- This is the fixed core of a drone's outrunner motor. It carries the stator outside and the shaft's bearings inside.
- Datum: mounting face z = 0, propeller side up.
- Mount: a 3 mm wall with a 24 mm bore. Four M3 screws come through it on a 40 mm circle and reach 5 mm above z = 0.
- Stator: bore 30 mm, seated from z = 8 to 16; its hub is 35 mm across. Windings start at z = 5.5, outside 59 mm diameter.
- Two 10 x 19 x 5 bearings sit at z = 1 to 6 and z = 11 to 16. A spring pushes their inner rings towards each other with 55 N. The lower one goes in from below, and its spring and clip need open room down to z = -2.
- The rotor pulls about 35 N along the axis; peak torque is 1.4 N m.
- Open to rain. 320 a year.

Everything here is concentric, so I turn it from 6061 and mill only the flange.

A 17 mm bore between the two bearing pockets leaves a 5 mm long shoulder. The outer rings press on it from both sides, so the 55 N preload closes within this piece. The pockets are 18.99 mm for a light press fit. The lower one is open to the bottom, which leaves the spring and clip their room.

Outside, a 23.95 mm pilot, 2 mm long, centres the base in its mount. A 33 mm shoulder stops the stator at z = 8, and a 29.95 mm spigot leaves a thin gap for adhesive.

The 48 mm flange is 4.5 mm thick and threaded right through. At peak torque each screw sees 1.4 / 0.02 / 4 = 17.5 N. Between the screws the flange is scalloped to save weight. It is anodised, with the fits masked.

The part in CadQuery (millimetres):

```python
"""Motor base."""

import math
import cadquery as cq

M3 = 3
LEAD = 0.3  # lead-in chamfers
BEARING_D = 19
BEARING_W = 5
LOWER_BEARING_Z, UPPER_BEARING_Z, BEARING_SHOULDER_D, BEARING_PRESS = 1, 11, 17, 0.01
BASE_D, BASE_T, BASE_PILOT_D, BASE_PILOT_H, BASE_SHOULDER_D = 48, 4.5, 24, 2, 33
BASE_SCALLOP_R, BASE_SCALLOP_D, MOTOR_PCD = 30, 26, 40
STATOR_BORE = 30
STATOR_Z = 8
STATOR_H = 8
PILOT_PLAY = 0.05


def polar(r, angle):
    return (r * math.cos(math.radians(angle)), r * math.sin(math.radians(angle)))


def circle_of(r, count, start=0):
    return [polar(r, start + 360 / count * k) for k in range(count)]


MOTOR_SCREWS = circle_of(MOTOR_PCD / 2, 4, 45)

top = STATOR_Z + STATOR_H
base = (
    cq.Workplane("XY")
    .circle(BASE_D / 2)
    .extrude(BASE_T)
    .faces(">Z")
    .workplane()
    .pushPoints(circle_of(BASE_SCALLOP_R, 4))
    .circle(BASE_SCALLOP_D / 2)
    .cutBlind(-BASE_T)
    .pushPoints(MOTOR_SCREWS)
    .hole(M3)
    .union(cq.Workplane("XY").circle((BASE_PILOT_D - PILOT_PLAY) / 2).extrude(-BASE_PILOT_H))
    .union(cq.Workplane("XY").circle(BASE_SHOULDER_D / 2).extrude(STATOR_Z))
    .union(cq.Workplane("XY").circle((STATOR_BORE - PILOT_PLAY) / 2).extrude(top))
)
base = (
    base.faces(">Z")
    .workplane()
    .cboreHole(BEARING_SHOULDER_D, BEARING_D - BEARING_PRESS, top - UPPER_BEARING_Z)
    .faces("<Z")
    .workplane()
    .hole(BEARING_D - BEARING_PRESS, BASE_PILOT_H + LOWER_BEARING_Z + BEARING_W)
)
result = base.faces("<Z or >Z").edges().chamfer(LEAD)
```
